A garden cultivator runs on one 610 mm steel wheel. Eight spokes, evenly spaced, carry the hub in the rim.

Measured from the axle's centre and the wheel's middle plane:
- The rim's inner face is at 302 mm radius. It is 25 mm wide and centred on the middle plane.
- Each spoke is joined permanently to one of two steel hub flanges, by turns left and right.
- A flange's outer face is 20 mm from the middle plane. It is flat from 27 to 38 mm radius, and the spoke lies on that face.
- The rim varies a little in diameter, so the joint at the hub must absorb small errors of length.
- The wheel carries up to 200 N, which may all fall on one spoke.
- Wet soil and outdoor storage.

Quantity: 80,000 a year, one design for both flanges.

The spoke has to reach from a face 20 mm off centre to the middle of the rim, and sit squarely at both ends. I use 6 mm S355 wire, cut, headed and cranked on a wire former, then welded in and powder coated with the wheel.

Two bends of about 5° do the work. The foot lies flat on the flange, and the last 16 mm run radially, so the end meets the rim squarely. The foot starts at 22 mm radius, 5 mm inside the flat land. The spoke can therefore be pushed out to the rim and welded there first, and the lap on the flange takes up the error.

The outer end is upset to 9 mm diameter, which gives the rim weld 2.25 times the area of the bare wire.

As a pinned strut 258 mm long, the wire buckles at about 2 kN, ten times the load. Turned over, the same piece suits the other flange.

The model, in FreeCAD:

```python
"""Spoke. Cranked twice: its foot lies flat on the flange and its head meets the rim squarely."""

import math

import FreeCAD as App
import Part
from FreeCAD import Vector

WHEEL_D = 610
RIM_T = 3
SPOKE_D = 6
SPOKE_START, SPOKE_FOOT, SPOKE_LEG, SPOKE_BEND = 22, 22, 16, 12  # the foot's lap on the flange takes up errors of length
SPOKE_HEAD_D, SPOKE_HEAD_H = 9, 2.5  # upset end, welded to the rim
FLANGE_Y = 20


def spoke_corners():
    lift, tip = FLANGE_Y + SPOKE_D / 2, WHEEL_D / 2 - RIM_T - 0.05
    return [(SPOKE_START, lift), (SPOKE_START + SPOKE_FOOT, lift), (tip - SPOKE_LEG, 0), (tip, 0)]


corners = spoke_corners()
(x0, lift), (x1, _), (x2, _), (tip, _) = corners

# Both bends turn by the same angle, so their tangent lengths are equal
slope = math.atan2(lift, x2 - x1)
tangent = SPOKE_BEND * math.tan(slope / 2)
dx, dz = tangent * math.cos(slope), tangent * math.sin(slope)

# From the centre of a bend to the middle of its arc
to_mid = Vector(SPOKE_BEND * math.sin(slope / 2), 0, SPOKE_BEND * math.cos(slope / 2))

p0 = Vector(x0, 0, lift)
p1 = Vector(x1 - tangent, 0, lift)
p2 = Vector(x1 + dx, 0, lift - dz)
p3 = Vector(x2 - dx, 0, dz)
p4 = Vector(x2 + tangent, 0, 0)
p5 = Vector(tip, 0, 0)
mid1 = p1 - Vector(0, 0, SPOKE_BEND) + to_mid
mid2 = p4 + Vector(0, 0, SPOKE_BEND) - to_mid

path = Part.Wire([
    Part.LineSegment(p0, p1).toShape(),
    Part.Arc(p1, mid1, p2).toShape(),
    Part.LineSegment(p2, p3).toShape(),
    Part.Arc(p3, mid2, p4).toShape(),
    Part.LineSegment(p4, p5).toShape(),
])

profile = Part.Wire([Part.Circle(p0, Vector(1, 0, 0), SPOKE_D / 2).toShape()])
spoke = path.makePipeShell([profile], True, False)
head = Part.makeCylinder(SPOKE_HEAD_D / 2, SPOKE_HEAD_H, Vector(tip - SPOKE_HEAD_H, 0, 0), Vector(1, 0, 0))

result = spoke.fuse(head).removeSplitter()
Part.show(result)
```
